A robot arm with a 5 kg payload needs a foot that carries its first turning joint above a steel plate. The plate's top is the datum: it has six M6 threads on a 130 mm circle, the first at 30°, and two 6 mm dowels standing 6 mm proud on that circle at 60° and 180°. The joint ends in a 99.99 mm spigot, 13 mm long, seated 63 mm up, with twelve radial M4 threads 5.8 mm from its end and a 3 mm dowel, 3 mm proud, at 46.5 mm radius; its turning housing starts 15 mm above the seat. A 10.8 mm wide cover band of 116 mm bore and a dust ring seated on 112 mm go round the spigot's seat. A panel connector with an M20 × 1.5 thread and 26 mm flange enters from the side. Peak tipping and twisting loads are 200 N m each; 300 are needed yearly, for indoor use.

The part is a hollow bell between a bolt circle and a socket, so I sand-cast it in A356 over a core and mill the fits. The outside flares from 118 mm at the top to 148 mm at the foot, which brings the 130 mm bolt circle inside the outline.

At 200 N m of tipping the worst bolt sees 4 × 200 / (6 × 0.13) = 1.0 kN, modest for M6. The bolts sit in 11 mm pockets sunk to 19 mm above the plate. Each pocket clears the 116 mm lip, so a key reaches straight down, and leaves at least 3.7 mm of wall toward the hollow.

The socket is 100 mm, with twelve countersunk radial holes and a 13.5 mm lip that stops 1.5 mm short of the turning housing. A blind 3.1 mm hole takes the dowel. The connector gets a 28 mm flat between two pockets, where about 6.4 mm of wall carries its thread.

CAD program (CadQuery, mm):

```python
"""Base."""

import math
import cadquery as cq

BASE_D, BASE_RIM, BASE_MID, BASE_H = 148, 6, (130, 33), 63
BASE_PCD, BASE_BOLTS, BASE_POCKET, BASE_SEAT = 130, 6, 11, 19
BASE_BORE, BASE_ROOF = (116, 104), 54
BASE_PIN, BASE_PIN_ANGLES = 6, (60, 180)
INLET_Z, INLET_X, INLET_SEAT, INLET_THREAD = 29, 61, 28, (20, 1.5)  # M23 receptacle
PORT_D, BAND, DUST, LIP_D = 118, 11, 4, 116
SOCKET, THROAT, RADIAL, RADIALS, PIN_R = 100, 86, 4, 12, 46.5
SEAM_GAP = 0.5
HEAD_SUNK = 0.3
DUST_REBATE = 2
LEAD_IN = 0.5
PIN = 3
PIN_PROUD = 3
PIN_PLAY = 0.1  # put on a hole that slips over a dowel
SOCKET_PIN_DEPTH = PIN_PROUD + 0.5
CLEARANCE = {4: 4.5, 6: 6.6}
SUNK_HEAD = 2.24  # ISO 10642: the head's diameter over the thread's

# sizes that follow from the others
GAP = BAND + DUST - 1  # from a socket's floor to the shoulder of the link in it
LIP = GAP - SEAM_GAP
DUST_SEAT = LIP_D - 2 * DUST_REBATE
RADIAL_Z = BAND / 2 + 0.3


def polar(r, angle):
    return r * math.cos(math.radians(angle)), r * math.sin(math.radians(angle))


def blind_hole(d, depth):
    """A drilled hole down from z = 0, with its point."""
    return (
        cq.Workplane("XZ")
        .polyline([(0, 0), (d / 2, 0), (d / 2, -depth), (0, -depth - d / 2 * math.tan(math.radians(20)))])
        .close()
        .revolve(360, (0, 0, 0), (0, 1, 0))
    )


def socket_lip():
    """The band lies round it, and the dust ring in the rebate at its end."""
    inner, seat = SOCKET / 2, DUST_SEAT / 2
    return (
        cq.Workplane("XZ", origin=(0, 0, BASE_H))
        .polyline([
            (inner, 0), (LIP_D / 2, 0), (LIP_D / 2, BAND), (seat, BAND),
            (seat, LIP - LEAD_IN), (seat - LEAD_IN, LIP),
            (inner + LEAD_IN, LIP), (inner, LIP - LEAD_IN),
        ])
        .close()
        .revolve(360, (0, 0, 0), (0, 1, 0))
    )


def radial_hole():
    """A countersunk radial hole of the socket, on +x."""
    sunk_r = SUNK_HEAD * RADIAL / 2 + HEAD_SUNK  # lets the head lie just under a round face
    clear_r = CLEARANCE[RADIAL] / 2
    end = (SOCKET - LIP_D) / 2 - 0.5
    return (
        cq.Workplane("XZ", origin=(LIP_D / 2, 0, BASE_H + RADIAL_Z))
        .polyline([(0.5, 0), (0.5, sunk_r + 0.5), (clear_r - sunk_r, clear_r), (end, clear_r), (end, 0)])
        .close()
        .revolve(360, (0, 0, 0), (1, 0, 0))
    )


BASE_FLARE = [(BASE_D / 2, BASE_RIM), (BASE_MID[0] / 2, BASE_MID[1]), (PORT_D / 2, BASE_H)]


def make_base():
    part = (
        cq.Workplane("XZ")
        .moveTo(*BASE_FLARE[0])
        .threePointArc(BASE_FLARE[1], BASE_FLARE[2])
        .lineTo(THROAT / 2, BASE_H)
        .lineTo(THROAT / 2, BASE_ROOF)
        .lineTo(BASE_BORE[1] / 2 - 3, BASE_ROOF)
        .lineTo(BASE_BORE[1] / 2, BASE_ROOF - 3)
        .lineTo(BASE_BORE[0] / 2, 0)
        .lineTo(BASE_D / 2, 0)
        .close()
        .revolve(360, (0, 0, 0), (0, 1, 0))
        .union(socket_lip())
    )

    hole = radial_hole()
    for k in range(RADIALS):
        part = part.cut(hole.rotate((0, 0, 0), (0, 0, 1), (k + 0.5) * 360 / RADIALS))
    part = part.cut(blind_hole(PIN + PIN_PLAY, SOCKET_PIN_DEPTH).translate((PIN_R, 0, BASE_H)))

    part = (
        part.copyWorkplane(cq.Workplane("XY", origin=(0, 0, BASE_H)))
        .polarArray(BASE_PCD / 2, 180 / BASE_BOLTS, 360, BASE_BOLTS)
        .cboreHole(CLEARANCE[6], BASE_POCKET, BASE_H - BASE_SEAT)
    )

    pin_hole = blind_hole(BASE_PIN + PIN_PLAY, 8).rotate((0, 0, 0), (1, 0, 0), 180)
    for angle in BASE_PIN_ANGLES:
        part = part.cut(pin_hole.translate((*polar(BASE_PCD / 2, angle), 0)))

    inlet = cq.Workplane("YZ", origin=(INLET_X, 0, INLET_Z))
    part = part.cut(inlet.circle(INLET_SEAT / 2).extrude(BASE_D / 2 - INLET_X))
    return part.cut(inlet.circle(INLET_THREAD[0] / 2).extrude(-15))


result = make_base()
```
